- Closes the lead window of a small motor, grips four leads and covers the board they are soldered to. A pull on the leads must not reach the solder.
- Datum: the motor's axis on the stator's rear face. x runs out to the leads' side, z rearward.
- End cap: window 14.3 wide, z = 0 to 6.2, in a wall from x = 13 to 14. Behind it are round pockets of 2 mm at x = 12, y = ±7.15. The cap ends at z = 7.5 and presses this part toward the stator.
- Leads: 1 mm, at y = ±3 and ±5, lying on a clamp plate whose top is at z = 2.5. The plate is 14.2 wide from x = 12.5 to 14, and 12.4 wide from there to 16.9.
- Board: 12.2 wide, x = 8.9 to 13.9, solder side at z = 4.4. It must stay on its posts, which stand at x = 11.36.
- It may stand 5 mm out of the motor's side.
- Class B motor; 2,000 a year.

The cap already presses on this part as the motor is closed, so that force can grip the leads. Over the clamp plate I cut four grooves 1.1 wide. They are 1.1 high outside, but only 0.75 over the last millimetre before the motor, where they squeeze the 1 mm leads.

A pull then goes into the moulding. Two posts of 1.9 diameter sit in the cap's pockets, behind the window's jambs, and hold it.

Outside, a head 15.2 wide covers the window's edges and stands 2.9 out. Inside, a roof 0.8 thick lies between the solder joints and the metal cap, 0.95 above the board. A rib under the roof, in line with the posts, ends 0.15 above the board and keeps it from lifting.

It is moulded in heat-stabilised PA6. The mould parts on the back of the roof, so walls, posts and rib all draw one way, with 0.5 degree of draft.

CAD program (CadQuery, mm):

```python
"""Lead outlet. Origin: the motor's axis on the stack's rear face, z rearward. The leads leave toward -x here, against the brief's x.
The head holds the leads; the roof lies between the board's
solder side and the cap, and its rib keeps the board on its posts."""

import math
import cadquery as cq

LEAD_IN = 0.3  # radius on the corners of the head's outer end
EDGE = 0.2  # the roof stops this far short of the board's inner end
WIDTH = 28
POLES = 8
HALF_POLE = math.radians(180 / POLES)
POST_R = 12.3
REAR_ROOM_L = 6.2
LEAD_D, LEAD_H = 1, 3
LEAD_YS = (-5, -3, 3, 5)
OUTLET_OUT, OUTLET_W, OUTLET_LOW, OUTLET_HIGH = 2.9, 15.2, 0.3, 7.2  # the head, beyond the motor's side
OUTLET_STEP, OUTLET_STEP_L = 0.2, 1.1  # its outer end is narrower
OUTLET_PLAY, OUTLET_WALL, OUTLET_DRAFT = 0.05, 0.8, 0.5
OUTLET_X0, OUTLET_X1 = -WIDTH / 2 - OUTLET_OUT, -WIDTH / 2 - OUTLET_PLAY
WINDOW_W, WINDOW_L = 14.3, REAR_ROOM_L
KEY_X, KEY_D = -12, 2  # two posts stand behind the window's jambs and take the pull of the leads
CLAMP_W, CLAMP_X1, CLAMP_T = 12.4, -12.5, LEAD_H - LEAD_D / 2
GROOVE_W, PINCH_H, PINCH_L = 1.1, 0.75, 1
BOARD_T, BOARD_LIFT, BOARD_PLAY = 0.8, 3.6, 0.15
BOARD_W = 12.2
BOARD_X1 = -8.9


def strip(x0, x1, width, y=0):
    """A rectangle from x0 to x1, even about the x axis."""
    ys = (y, -y) if y else (0,)
    return cq.Sketch().push([((x0 + x1) / 2, y) for y in ys]).rect(x1 - x0, width).reset()


def drafted(section, root, tip):
    """A moulded wall from the height root to the height tip, which narrows on its way."""
    return cq.Workplane("XY", origin=(0, 0, root)).placeSketch(section).extrude(tip - root, taper=OUTLET_DRAFT)


roof, neck = WINDOW_L - OUTLET_PLAY, WINDOW_W - 2 * OUTLET_PLAY
inner = neck - OUTLET_WALL
rib = -POST_R * math.cos(HALF_POLE)

head = strip(OUTLET_X0 + OUTLET_STEP_L, OUTLET_X1, OUTLET_W)
head_end = strip(OUTLET_X0, OUTLET_X1, OUTLET_W - 2 * OUTLET_STEP).vertices("<X").fillet(LEAD_IN).reset()
walls = strip(OUTLET_X1 - OUTLET_WALL, KEY_X, OUTLET_WALL, y=inner / 2)
keys = cq.Sketch().push([(KEY_X, WINDOW_W / 2), (KEY_X, -WINDOW_W / 2)]).circle(KEY_D / 2 - OUTLET_PLAY).reset()

outlet = (
    drafted(head, roof, OUTLET_LOW)
    .union(drafted(head_end, roof, OUTLET_LOW))
    .union(drafted(head, roof, OUTLET_HIGH).union(drafted(head_end, roof, OUTLET_HIGH)))
    .union(drafted(walls, roof, CLAMP_T))
    .union(drafted(keys, roof, CLAMP_T))
    .union(drafted(strip(OUTLET_X1 - OUTLET_WALL, BOARD_X1 - EDGE, inner), roof, roof - OUTLET_WALL))
    .union(
        drafted(
            strip(rib - OUTLET_WALL / 2, rib + OUTLET_WALL / 2, BOARD_W - OUTLET_WALL),
            roof,
            BOARD_LIFT + BOARD_T + BOARD_PLAY,
        )
    )
    .cut(drafted(strip(OUTLET_X0 - 1, CLAMP_X1, CLAMP_W + 2 * OUTLET_PLAY), 0, CLAMP_T))  # the clamp's pocket
)
for start, end, height in ((OUTLET_X0, OUTLET_X1 - PINCH_L, GROOVE_W), (OUTLET_X1 - PINCH_L, OUTLET_X1, PINCH_H)):
    grooves = (
        cq.Workplane("YZ", origin=(start, 0, 0))
        .pushPoints([(y, CLAMP_T + height - GROOVE_W) for y in LEAD_YS])
        .slot2D(2 * GROOVE_W, GROOVE_W, 90)
        .extrude(end - start)
    )
    outlet = outlet.cut(grooves)

result = outlet
```
